Two identical jaws of a sprue gripper, one turned over, swing on fixed pins. Datum: the pin's centre, with x toward the tip and y outward, when the grip face is parallel to the gripper's axis. That axis is at y = -8 mm.

- Pin 4 m6, in a slot 12.7 mm wide.
- Swing: 13.5 degrees open to 2.6 degrees past parallel.
- Tip at x = 43.5 mm. Faces must be parallel on a 4 mm sprue.
- Roller at (-18, 3.2): 12 mm across, 4.3 mm wide, on a 3 x 11.8 mm axle. It takes 275 N from a cone of 17 degrees half angle, 13 mm at its base, that passes between the tails.
- A coil spring, 8 mm across, spans the jaws 8.3 mm ahead of the pins: 23 mm long when open, 46 N when shut.
- Tip load 110 N, plus the blow of shutting empty, 10 million times.
- 2,000 a year.

Repeated blows and a light moving mass point to aluminium 7075-T6. The jaw is milled from solid, then hard anodised for the pivot and the grip. The axle's holes are plugged in the bath: the coating would close them from 2.99 to 2.97 mm, and an axle 0.03 mm tight would strain the 1.8 mm walls of the ears past yield.

The grip face lies at y = -6 mm, 2 mm from the axis, so a 4 mm sprue meets parallel faces. Crossed vees 0.4 mm deep give it bite. The back tapers by 15 degrees toward the tip, where the bending fades. A thickness of 12.5 mm leaves 0.2 mm of play in the slot.

A 4.5 mm fork holds the roller. The ears are rounded to 3.3 mm about the axle, and the tail's inner side slopes away by 17.7 degrees to clear the cone.

The spring's end coil sits in an 8.4 mm seat, tilted to face its partner squarely at mid-swing, so it leans only 8 degrees each way. A 9.7 mm bore above frees the other coils. It leaves 1.4 mm side walls, the weakest section: 110 N x 35 mm x 8.4 / 820 mm⁴ = 39 MPa.

The blow of shutting empty is harder. The piston that drives the cone arrives at about 2 m/s and brings, with the jaws, some 50 mJ, half for each jaw. A tip that gives 1 mm per 1,500 N then takes √(2 x 25 N mm x 1,500 N/mm) = 270 N, or 97 MPa. Bare 7075-T6 bears about 160 MPa each way, but hard anodising can take a third of that or more, and the vees are notches. So sample jaws must shut empty 10 million times on a rig before the series is made.

The model, in CadQuery:

```python
"""Jaw."""

from math import asin, atan2, cos, degrees, hypot, radians, sin, tan
import cadquery as cq

PIVOT_X, PIVOT_Y = 29.5, 8  # the pin's place in the gripper, along its axis and off it; SPRING_X is measured along the same axis
LEAD_IN = 0.3
JAW_T, JAW_FACE, JAW_BACK, JAW_L = 12.5, 6, 6.5, 43.5
JAW_OPEN = 13.5  # grip face against the gripper's axis, jaws open
KINK_X, KINK_R, TAPER, TIP_R, JAW_EDGE = 8, 8, 15, 2.5, 0.3
TAIL_L, EAR_R = 18, 3.3  # the tail's inner side slopes from the pivot to the ears to clear the cone
FORK_W, FORK_X = 4.5, -10.5
AXLE_SEAT_D = 2.99
PIVOT_BORE = 4.06  # 4.04 once hard anodised; runs greased on the pin
GROOVE_PITCH, GROOVE_DEPTH, GROOVE_ANGLE, GROOVE_X, GROOVES = 1.5, 0.4, 45, 10.5, 16  # 90 degree vees, crossed
SEAT_D, SEAT_SPAN = 8.4, 23  # a shallow seat holds only the spring's end coil; the span is from middle to middle with the jaws open
SEAT_TILT = 8  # half the swing: the seats face each other squarely at mid-swing
POCKET_D, POCKET_BACK = 9.7, 0.3  # the bore above the seat clears the working coils, with more room at the rear, where they bow when shut
POCKET_END, POCKET_POINT = 1.6, 118  # it ends this far above the seat's floor, and the drill's cone leads the spring in
SPRING_X = 37.8


def turned(x, y, angle):
    a = radians(angle)
    return x * cos(a) - y * sin(a), x * sin(a) + y * cos(a)


def drill_point(d, angle=140):
    return d / 2 / tan(radians(angle / 2))


AXLE = (-TAIL_L, JAW_BACK - EAR_R)
TAIL_RELIEF = degrees(atan2(AXLE[1] + JAW_FACE, TAIL_L) - asin(EAR_R / hypot(AXLE[1] + JAW_FACE, TAIL_L)))
JAW_CORNERS = [  # x, y, radius, anticlockwise; the last one rounds the ears about the axle
    (0, -JAW_FACE, 0),
    (JAW_L, -JAW_FACE, 0),
    (JAW_L, JAW_BACK - (JAW_L - KINK_X) * tan(radians(TAPER)), TIP_R),
    (KINK_X, JAW_BACK, KINK_R),
    (-(JAW_FACE + JAW_BACK) / tan(radians(TAIL_RELIEF)), JAW_BACK, EAR_R),
]
FORK_MOUTH_Y = -JAW_FACE - FORK_X * tan(radians(TAIL_RELIEF))
GROOVE_STEP = GROOVE_PITCH / sin(radians(GROOVE_ANGLE))
SEAT = turned(SPRING_X - PIVOT_X, SEAT_SPAN / 2 - PIVOT_Y, -JAW_OPEN)  # the middle of the spring's seat in the jaw
POCKET_ANGLE = JAW_OPEN - SEAT_TILT  # the pocket's axis against the grip face's normal
MOUTH_X = SEAT[0] - (JAW_FACE + SEAT[1]) * tan(radians(POCKET_ANGLE)) - POCKET_BACK / cos(radians(POCKET_ANGLE))  # where the pocket meets the grip face
POCKET_MOUTH_D = POCKET_D + 2 * LEAD_IN  # kept wide, so that no coil touches its rim

jaw = (
    cq.Workplane("XY", origin=(0, 0, -JAW_T / 2))
    .polyline([(x, y) for x, y, _ in JAW_CORNERS])
    .close()
    .extrude(JAW_T)
)
for x, y, radius in JAW_CORNERS:
    if radius:
        jaw = jaw.edges("|Z").edges(cq.selectors.NearestToPointSelector((x, y, 0))).fillet(radius)
jaw = jaw.faces("<Z or >Z").edges("not <Y").chamfer(JAW_EDGE)

# fork for the roller, with a lead-in on the inner side
fork = cq.Workplane("XY").box(TAIL_L, 2 * JAW_T, FORK_W).translate((FORK_X - TAIL_L / 2, 0, 0))
fork_mouth = (
    cq.Workplane(
        cq.Plane(
            origin=(FORK_X, FORK_MOUTH_Y, 0),
            xDir=(*turned(1, 0, -TAIL_RELIEF), 0),
            normal=(*turned(0, 1, -TAIL_RELIEF), 0),
        )
    )
    .center(-TAIL_L / 2, 0)
    .rect(TAIL_L, FORK_W + 2 * LEAD_IN)
    .extrude(2 * LEAD_IN, taper=45)
)
jaw = jaw.cut(fork).cut(fork_mouth)

# pivot and axle holes, with a lead-in on both sides
for side in (1, -1):
    face = cq.Workplane(cq.Plane(origin=(0, 0, side * JAW_T / 2), xDir=(1, 0, 0), normal=(0, 0, side)))
    for (x, y), d in (((0, 0), PIVOT_BORE), (AXLE, AXLE_SEAT_D)):
        jaw = jaw.copyWorkplane(face).pushPoints([(x, side * y)]).cskHole(d, d + 2 * LEAD_IN, 90)

# spring pocket, square to the gripper's axis at mid-swing: the seat, the clearance bore with its cone, and a lead-in
pocket_plane = cq.Plane(origin=(*SEAT, 0), xDir=(*turned(1, 0, -POCKET_ANGLE), 0), normal=(0, 0, -1))
seat = (
    cq.Workplane(pocket_plane)
    .polyline([(0, 0), (SEAT_D / 2, 0), (SEAT_D / 2, JAW_T), (0, JAW_T)])
    .close()
    .revolve(360, (0, 0), (0, 1))
)
pocket = (
    cq.Workplane(pocket_plane)
    .polyline(
        [
            (-POCKET_BACK, POCKET_END - drill_point(POCKET_D, POCKET_POINT)),
            (POCKET_D / 2 - POCKET_BACK, POCKET_END),
            (POCKET_D / 2 - POCKET_BACK, POCKET_END + JAW_T),
            (-POCKET_BACK, POCKET_END + JAW_T),
        ]
    )
    .close()
    .revolve(360, (-POCKET_BACK, 0), (-POCKET_BACK, 1))
)
pocket_mouth = (
    cq.Workplane("XY", origin=(MOUTH_X, -JAW_FACE, 0))
    .polyline([(0, 0), (POCKET_MOUTH_D / 2, 0), (POCKET_MOUTH_D / 2 - 1, 1), (0, 1)])
    .close()
    .revolve(360, (0, 0), (0, 1))
)
jaw = jaw.cut(seat).cut(pocket).cut(pocket_mouth)

# diamond face: one row of vees starts at each edge
for side in (1, -1):
    along, up = turned(1, 0, GROOVE_ANGLE)
    start = cq.Vector(GROOVE_X, -JAW_FACE, side * JAW_T / 2)
    way = cq.Vector(along, 0, -side * up)
    vee = (
        cq.Workplane(cq.Plane(origin=start - way, xDir=(0, 1, 0), normal=way))
        .polyline([(GROOVE_DEPTH, 0), (-0.1, GROOVE_DEPTH + 0.1), (-0.1, -GROOVE_DEPTH - 0.1)])
        .close()
        .extrude(JAW_T / up + 2)
        .val()
    )
    vees = (
        cq.Workplane("XY")
        .pushPoints([(k * GROOVE_STEP, 0) for k in range(GROOVES)])
        .eachpoint(lambda loc: vee.moved(loc))
    )
    jaw = jaw.cut(vees)

result = jaw
```
